The connectors of an industrial robot sit on a steel plate that closes an opening in an iron casting. The joint between plate and casting must be sealed.

All positions are from the plate's centre.

- Plate: 560 x 170 mm, 4 mm thick.
- Opening in the casting: 500 x 120 mm, corners rounded to 15 mm. It must stay free for plugs and wires.
- Six M6 screws at x = -268, 0 and 268, y = -74 and 74. Each passes through a steel spacer, 10 mm across and 4 mm long, which sets the gap.
- The casting's face is left as cast, so it is slightly rough and uneven.
- IP67: no dust, and a metre of water for half an hour, about 10 kPa.
- Hosing too, which IP67 does not cover.
- The plate comes off for service, and the seal should survive that.
- 500 a year.

A rough cast face needs something soft and thick, so I use closed-cell foam, 6 mm. The spacers fix the gap at 4 mm. At the screws the foam is squeezed by a third, however hard they are tightened, and it follows the unevenness. Between them the plate may bow outward a little.

The outline matches the plate, 560 x 170 mm, and the window matches the opening, 500 x 120 mm. That leaves a frame 30 mm wide at the ends and 25 mm along the sides. Six holes of 10 mm fit round the spacers. At least 9 mm of foam remains between each hole and the window, so water that creeps in along a screw still meets a closed band.

The shape is flat with plain holes. A steel-rule die cuts it from sheet in one stroke and costs little. Whether it holds IP67 on the cast face, and a water jet as well, is still to be tested.

CAD program (build123d, mm):

```python
"""Connector gasket."""

import math
from collections import namedtuple
from build123d import *

DRAFT = 1.5
STOCK = 3  # left on a casting wherever it is machined
LEAD = 1  # lead-in chamfer of seats and shafts
Z = Vector(0, 0, 1)
Spot = namedtuple("Spot", "name at up d hole high", defaults=(0, STOCK))  # a faced ring, from the open hole out to d
Spigot = namedtuple("Spigot", "name at up d deep rim")  # a round boss, cleared out to the diameter rim
Flat = namedtuple("Flat", "name start end up wide high")  # a straight cut with round ends
Groove = namedtuple("Groove", "name at up d wide deep")  # for an O-ring, in a face
Back = namedtuple("Back", "name at up d hole")  # a ring faced from behind, through its hole; here "up" points to the spindle
Holes = namedtuple("Holes", "name points up d deep tap thread pitch sink ream", defaults=(0, 0, 0, 0, False))


def polar(r, angle, z=0):
    return Vector(r * math.cos(math.radians(angle)), r * math.sin(math.radians(angle)), z)


def grid(xs, ys, z=0):
    return [Vector(x, y, z) for x in xs for y in ys]


def on(at, up=Z, x=None):
    return Location(Plane(at, x_dir=x, z_dir=up))


def belt(circles, inset=0):
    """The outline drawn anticlockwise round circles (x, y, r); a negative r is an inside corner."""
    rounds = [(Vector(x, y), r - inset) for x, y, r in circles]
    normals = []
    for (a, ra), (b, rb) in zip(rounds, rounds[1:] + rounds[:1]):
        normals.append(math.degrees(math.atan2(b.Y - a.Y, b.X - a.X) - math.acos((ra - rb) / (b - a).length)))
    edges = []
    for k, (centre, r) in enumerate(rounds):
        first, last = normals[k - 1], normals[k]
        sweep = (last - first) % 360 - 360 * (r < 0)
        if r:
            edges.append(Edge.make_three_point_arc(*(centre + polar(r, first + sweep * f) for f in (0, 0.5, 1))))
        onward, r_onward = rounds[(k + 1) % len(rounds)]
        edges.append(Edge.make_line(centre + polar(r, last), onward + polar(r_onward, last)))
    return Face(Wire(edges))


def slab(circles, z0, z1, edge=0, back=0, inset=0, draft=DRAFT):
    """A belt's outline, or one circle, drawn from z0 to z1 with draft; edge and back round its far and near rims."""
    with BuildPart() as part:
        with BuildSketch(Plane.XY.offset(z0)):
            if len(circles) == 1:
                with Locations(circles[0][:2]):
                    Circle(circles[0][2] - inset)
            else:
                add(belt(circles, inset))
        extrude(amount=abs(z1 - z0), taper=draft)
        if edge:
            fillet(part.faces().sort_by(Axis.Z)[-1].edges(), edge)
        if back:
            fillet(part.faces().sort_by(Axis.Z)[0].edges(), back)
        if z1 < z0:
            mirror(about=Plane.XY.offset(z0), mode=Mode.REPLACE)
    return part.part


def spun(points, rounded=0):
    """The outline (r, z) turned about z."""
    with BuildPart() as part:
        with BuildSketch(Plane.XZ) as outline:
            with BuildLine():
                Polyline(*points, close=True)
            make_face()
            if rounded:
                fillet([v for v in outline.vertices() if v.X > 0], rounded)
        revolve(axis=Axis.Z)
    return part.part


def tube(bore, d, z0, z1):
    return spun([(bore / 2, z0), (d / 2, z0), (d / 2, z1), (bore / 2, z1)])


def removed(cut):
    """The metal that one feature takes away."""
    if isinstance(cut, Holes):
        r, mouth = cut.d / 2, (cut.tap or cut.d) / 2
        top = [(cut.sink / 2, 1), (cut.sink / 2, 0), (mouth, mouth - cut.sink / 2)] if cut.sink else [(mouth, 1)]
        thread = [(mouth, -cut.thread), (r, -cut.thread)] if cut.tap else []
        hole = spun([(0, 1), *top, *thread, (r, -cut.deep), (0, -cut.deep - 0.6 * r)])
        return [on(point, cut.up) * hole for point in cut.points]
    if isinstance(cut, Flat):
        run = Vector(cut.end) - Vector(cut.start)
        return [on(cut.start, cut.up, run) * slab([(0, 0, cut.wide / 2), (run.length, 0, cut.wide / 2)], 0, cut.high + 1, draft=0)]
    r = cut.d / 2
    if isinstance(cut, Spot):
        shape = tube(0, cut.d, 0, cut.high + 1)
    elif isinstance(cut, Back):
        shape = tube(0, cut.d, -STOCK - 1, 0)
    elif isinstance(cut, Groove):
        shape = tube(cut.d - cut.wide, cut.d + cut.wide, -cut.deep, 1)
    elif isinstance(cut, Spigot):
        shape = spun([(r - LEAD, 0), (r, -LEAD), (r, -cut.deep), (cut.rim / 2, -cut.deep), (cut.rim / 2, 0)])
    else:
        shape = spun([(0, 0), *([(r + cut.lead, 0)] if cut.lead else []), (r, -cut.lead), (r, -cut.deep), (0, -cut.deep)])
    return [on(cut.at, cut.up) * shape]


def machine(cuts):
    """Takes the features out of the part that is being built; those that lie apart go together."""
    rounds = []
    for shapes in map(removed, cuts):
        rooms = [shape.bounding_box(optimal=False).add(1) for shape in shapes]
        turn = max((k + 1 for k, taken in enumerate(rounds) if any(a.overlaps(b) for a in rooms for _, b in taken)), default=0)
        rounds += [[]] * (turn == len(rounds))
        rounds[turn] += zip(shapes, rooms)
    for taken in rounds:
        add([shape for shape, _ in taken], mode=Mode.SUBTRACT, clean=False)


PANEL_SIZE = (560, 170)
PANEL_WINDOW = (500, 120)
PANEL_SCREWS = grid((-268, 0, 268), (-74, 74))
MIDDLE = [Vector(0, 0)]
GASKET = 6
SPACER_D = 10
size = PANEL_SIZE
thick = GASKET
corner = 8
holes = [(SPACER_D, PANEL_SCREWS), ((*PANEL_WINDOW, 15), MIDDLE)]
cuts = ()

with BuildPart() as piece:
    with BuildSketch():
        if len(size) == 1:
            Circle(size[0] / 2)
        elif corner:
            RectangleRounded(*size, corner)
        else:
            Rectangle(*size)
        for d, points in holes:
            with Locations(*points):
                RectangleRounded(*d, mode=Mode.SUBTRACT) if isinstance(d, tuple) else Circle(d / 2, mode=Mode.SUBTRACT)
    extrude(amount=thick)
    machine(cuts)

result = piece.part
```
